An outboard engine pushes on a boat's transom, and a lengthwise member near it must pass that push into the hull. It starts at a bulkhead and ends at the transom's inner face, which is 710 mm aft at the hull's level bed and 844 mm aft at the top, a rake of 13 degrees. The splash well's floor rests on it, 579 mm above the bed. At full thrust the engine bracket's foot presses forward with 9 kN, about 110 mm above the bed; assume one member takes it all. Bilge water runs aft and must cross. It is a salty, closed space, and 24 members are made a year.

Thrust, splash well and hull meet in one plane here, so a flat web connects them directly. I rout it from 10 mm phenolic laminate, as a laser would char the edges that are bonded. Its after edge is cut to the transom's 13 degrees, so the push arrives over the whole bonded edge and not at a corner.

That edge is 594 mm long. Spread over it, 9 kN is 9,000 / (594 × 10) = 1.5 MPa. The push comes in low, so the stress is higher near the foot, where the hull's bottom is bonded on as well and shares it.

The top is level and carries the well's floor from front to back. A 160 mm hole, 300 mm from the bulkhead and 352 mm above the bed, lies well above the line of thrust; 419 mm of web remains at that section. A limber hole at the foot, 36 mm wide and 24 mm high, lets the bilge drain.

The part in build123d (millimetres):

```python
"""Inner aft stringer. It carries the splash well and takes the engines' thrust from the transom.
x runs aft from the bulkhead, y up and z through the web's thickness. The hull's level bed lies at y = 488."""

from math import cos, radians, sin, sqrt, tan
from build123d import *

HULL_WALL = 14
DECK_WALL = 8
PANEL = 10
JOINT_Z = 1200
KEEL_Z, PAD_HALF, DEADRISE = 400, 120, 13
FOREFOOT_RADIUS, FOREFOOT_Y = 15850, 4500
STERN_Y, TRANSOM_RAKE = 7850, 13
CORE_PLY = 25
WELL_Z = 1075  # its floor drains through the transom, above the water at every load
FRAME_YS = (4500, 5700, 6900)
STRINGER_XS = (440, 700)
LIMBER_D = 36
CUT, KEEP = Mode.SUBTRACT, Mode.INTERSECT
UP = Vector(0, 0, 1)


def slope(angle):
    return tan(radians(angle))


def way(angle, lean=0):
    """The direction at that angle in plan from port toward aft, raised by lean."""
    a, b = radians(angle), radians(lean)
    return Vector(cos(a) * cos(b), sin(a) * cos(b), sin(b))


def pm(size):
    return (size, -size)


def outline(plane, corners):
    """A sketch through corners (u, v), or (u, v, radius) for a rounded one."""
    with BuildSketch(plane) as sketch:
        Polygon(*(c[:2] for c in corners), align=None)
        for u, v, radius in (c for c in corners if len(c) > 2):
            fillet(sketch.vertices().sort_by_distance((u, v, 0))[0], radius)
    return sketch.sketch


def pad_z(corners, z0, z1, mode=Mode.ADD):
    extrude(outline(Plane.XY.offset(z0), corners), z1 - z0, dir=UP, mode=mode)


def box(us, vs, radius=0):
    """The corners of a rectangle."""
    (u0, u1), (v0, v1) = sorted(us), sorted(vs)
    return [(u, v, radius) if radius else (u, v) for u, v in ((u0, v0), (u1, v0), (u1, v1), (u0, v1))]


def block(xs, ys, zs, radius=0, mode=Mode.ADD):
    pad_z(box(xs, ys, radius), min(zs), max(zs), mode)


def pierce(spots, d, z0, z1):
    """Upright holes at spots (x, y)."""
    add([Solid.make_cylinder(d / 2, z1 - z0, Plane((x, y, z0))) for x, y in spots], mode=CUT)


def trim(point, outward, inset=0):
    """Cuts away what lies beyond the plane through point, moved inward by inset."""
    split(bisect_by=Plane(Vector(point) - outward * inset, z_dir=outward), keep=Keep.BOTTOM)


SHELL_TOP = 1500
TRANSOM = way(90, -TRANSOM_RAKE)
TRANSOM_THICK = HULL_WALL + 2 * CORE_PLY


def keel_line(x, z, y, radius, nose):
    """All that lies above a keel which is level at z behind y and rises ahead of it."""
    rise = radius - sqrt(radius**2 - (y - nose) ** 2)
    with BuildSketch(Plane.YZ.offset(x)) as sketch:
        with BuildLine():
            TangentArc((y, z), (nose, z + rise), tangent=(-1, 0))
            Polyline((nose, z + rise), (nose, 2 * SHELL_TOP), (STERN_Y + 300, 2 * SHELL_TOP), (STERN_Y + 300, z), (y, z))
        make_face()
    return sketch.sketch


def bottom_z(x, inset=HULL_WALL):
    return KEEL_Z + inset + max(abs(x) - PAD_HALF + inset * slope(DEADRISE / 2), 0) * slope(DEADRISE)


def stringer_foot(x, y):
    radius = FOREFOOT_RADIUS - HULL_WALL
    return bottom_z(x) + radius - sqrt(radius**2 - min(y - FOREFOOT_Y, 0) ** 2)


def stringer(x, y0, y1, top):
    """A stringer's web from y0 aft to y1, on the bottom at x, with a limber hole that lets the bilge drain."""
    keel = Plane.YZ.to_local_coords(keel_line(0, bottom_z(x), FOREFOOT_Y, FOREFOOT_RADIUS - HULL_WALL, 0))
    block((0, y1 - y0), (0, top), (0, PANEL))
    extrude(Pos(-y0, 0, 0) * keel, PANEL, dir=UP, mode=KEEP)
    limber = min(y1, STERN_Y - 300) - 60
    block([limber - y0 + u for u in pm(LIMBER_D / 2)], (0, stringer_foot(x, limber) + 24), (0, PANEL), 12, CUT)


inner, outer = STRINGER_XS
x = inner

y0 = FRAME_YS[2] + PANEL
with BuildPart() as web:
    stringer(x, y0, STERN_Y, WELL_Z - DECK_WALL)
    trim((STERN_Y - y0, JOINT_Z, 0), Vector(TRANSOM.Y, TRANSOM.Z, 0), TRANSOM_THICK)
    pierce([(300, 840)], 160, 0, PANEL)

result = web.part
```
